Design the seat for a mobile robot's battery: 320 wide, 150 long, 204 high, edges rounded to 5 mm, 16 kg, lowered in from above. Datum: top of the chassis floor, on the centreline, at the wheel axle; y runs rearward.

The battery is centred at y 120. Behind it a chassis wall, bent up from the floor with a 4 mm inner radius, has its face at y 200, with 5.5 mm holes at x ±95, 16 and 54 up, screwed from behind. A stray M4 screw tip pokes through at x 0, 30 up. The floor has M3 threads at x ±130, y 65 and 135. A hold-down strap, 40 wide, crosses the battery at y 120; its underside is 209 up, with a 4 mm foam pad stuck to it, and it takes M5 screws at x ±177. The battery's plugs face rearward, 180 up.

Stay behind y 32, where gearboxes move, and within x ±178, where their arms swing, or ±195 above 203 up. From 100 to 114 up, an electronics tray reaches back to y 39. The hardest stop is 1.5 m/s², so 24 N. 200 a year, dry.

One blank of 2 mm aluminium 5052, laser-cut and folded, makes floor, walls and strap mounts without welding. It is light, and 200 a year doesn't pay for a press tool.

The sides leave 1 mm beside the battery and the front lip 0.5 mm. The lip is 26 mm high and then leans outward for another 14, so that a 16 kg pack lowered by hand finds its way in. The back rises 68 mm, enough for the two rows of wall screws and well below the plugs.

The sides are 110 mm high. Above that only a 50 mm wide tongue goes on up each side, to a tab at 209 mm that takes the strap. This saves metal and weight.

M5 clinch nuts go in the back and the tabs, because 2 mm sheet is too thin to tap. The floor screws are countersunk so that the battery stands flat, and a 6.6 mm hole clears the stray screw tip.

CAD program (build123d, mm):

```python
"""Battery holder. Heights count from the ground, so the top of the chassis floor, the brief's datum, is at z = 32."""

from build123d import *

SIDES = (1, -1)  # right and left, or rear and front
RIGHT = (1, 0, 0)
REAR = (0, 1, 0)
UP = (0, 0, 1)
CLEAR = {3: 3.4, 4: 4.5, 5: 5.5, 6: 6.6, 8: 9}  # ISO 273, medium
CLINCH = {3: (4.2, 6.3, 1.5), 4: (5.4, 7.9, 2), 5: (6.4, 8.7, 2), 6: (8.7, 11, 4), 8: (10.5, 12.7, 5.5)}  # shank, body, height
SUNK = 2.24  # ISO 10642 head, in thread diameters


def grid(us, vs):
    return [(u, v) for u in us for v in vs]


def pm(size):
    return (size, -size)


FLOOR_Z = 32
TUB_Y = 200
DRAG_AT = (0, 62)
BATTERY, BATTERY_Y = (320, 150, 204), 120
HOLDER_T, HOLDER_R, HOLDER_LIP, HOLDER_BACK, HOLDER_SIDE, HOLDER_TONGUE, HOLDER_TAB = 2, 3, 26, 68, 110, 50, 26
HOLDER_X, HOLDER_FLARE = BATTERY[0] / 2 + 1 + HOLDER_T, (8, 14)
BATTERY_Z = FLOOR_Z + HOLDER_T
HOLDER_SCREWS, HOLDER_FLOOR_SCREWS = grid(pm(95), (48, 86)), grid(pm(130), (65, 135))
STRAP_Z = BATTERY_Z + BATTERY[2] + 3
STRAP_SCREWS = grid(pm(HOLDER_X + 14), [BATTERY_Y])


def spots(way, level, points):
    """Places on a face that looks toward way and lies at level; points are the two other coordinates, in x y z order."""
    k = [abs(c) for c in way].index(1)
    return [Plane((*p[:k], level, *p[k:]), x_dir=REAR if k == 0 else RIGHT, z_dir=way).location for p in points]


def holes(way, level, points, d, depth):
    with Locations(*spots(way, level, points)):
        Hole(d / 2, depth)


def sunk(way, level, points, d, depth, hole=None):
    with Locations(*spots(way, level, points)):
        CounterSinkHole((hole or CLEAR[d]) / 2, SUNK * d / 2, depth, 90)


def block(xs, ys, zs, mode=Mode.ADD):
    with Locations(tuple(sum(span) / 2 for span in (xs, ys, zs))):
        Box(*(abs(b - a) for a, b in (xs, ys, zs)), mode=mode)


def folded(points, t, r):
    """Section of a bent sheet: one face runs through points, the metal lies to their left, r is the inner radius."""
    corners = [Vector(p) for p in points]
    runs = [(b - a).normalized() for a, b in zip(corners, corners[1:])]
    lefts = [Vector(-v.Y, v.X) for v in runs]
    mitres = [lefts[0], *((a + b) / (1 + a.dot(b)) for a, b in zip(lefts, lefts[1:])), lefts[-1]]
    others = [p + m * t for p, m in zip(corners, mitres)]
    with BuildSketch() as sketch:
        with BuildLine():
            Polyline(*corners, *others[::-1], close=True)
        make_face()
        for k in range(1, len(corners) - 1):
            outer, inner = (corners[k], others[k]) if runs[k - 1].cross(runs[k]).Z > 0 else (others[k], corners[k])
            fillet(sketch.vertices().sort_by_distance(inner)[0], r)
            fillet(sketch.vertices().sort_by_distance(outer)[0], r + t)
    return sketch.sketch


x, rear, front = HOLDER_X, TUB_Y, BATTERY_Y - BATTERY[1] / 2 - 0.5 - HOLDER_T
bend, tab = HOLDER_R + HOLDER_T, HOLDER_X + HOLDER_TAB
under = STRAP_Z - HOLDER_T
flare = (front - HOLDER_FLARE[0], FLOOR_Z + HOLDER_LIP + HOLDER_FLARE[1])  # leads the battery in
with BuildPart() as part:
    along = folded([flare, (front, FLOOR_Z + HOLDER_LIP), (front, FLOOR_Z), (rear, FLOOR_Z), (rear, FLOOR_Z + HOLDER_BACK)], HOLDER_T, HOLDER_R)
    extrude(Plane.YZ * along, x - bend - HOLDER_T, both=True)
    across = folded([(-tab, under), (-x, under), (-x, FLOOR_Z), (x, FLOOR_Z), (x, under), (tab, under)], HOLDER_T, HOLDER_R)
    extrude(Plane.XZ.offset(-(front + rear) / 2) * across, (rear - front) / 2 - bend - HOLDER_T, both=True)
    for s in SIDES:  # the sides rise as tongues to the strap
        block(pm(tab), (BATTERY_Y + s * HOLDER_TONGUE / 2, BATTERY_Y + s * BATTERY[1]), (FLOOR_Z + HOLDER_SIDE, STRAP_Z), Mode.SUBTRACT)
    holes(REAR, rear, HOLDER_SCREWS, CLINCH[5][0], HOLDER_T)
    sunk(UP, BATTERY_Z, HOLDER_FLOOR_SCREWS, 3, HOLDER_T)
    holes(REAR, rear, [DRAG_AT], CLEAR[6], HOLDER_T)  # clears the stray M4 screw tip
    holes(UP, STRAP_Z, STRAP_SCREWS, CLINCH[5][0], HOLDER_T)

result = part.part
```
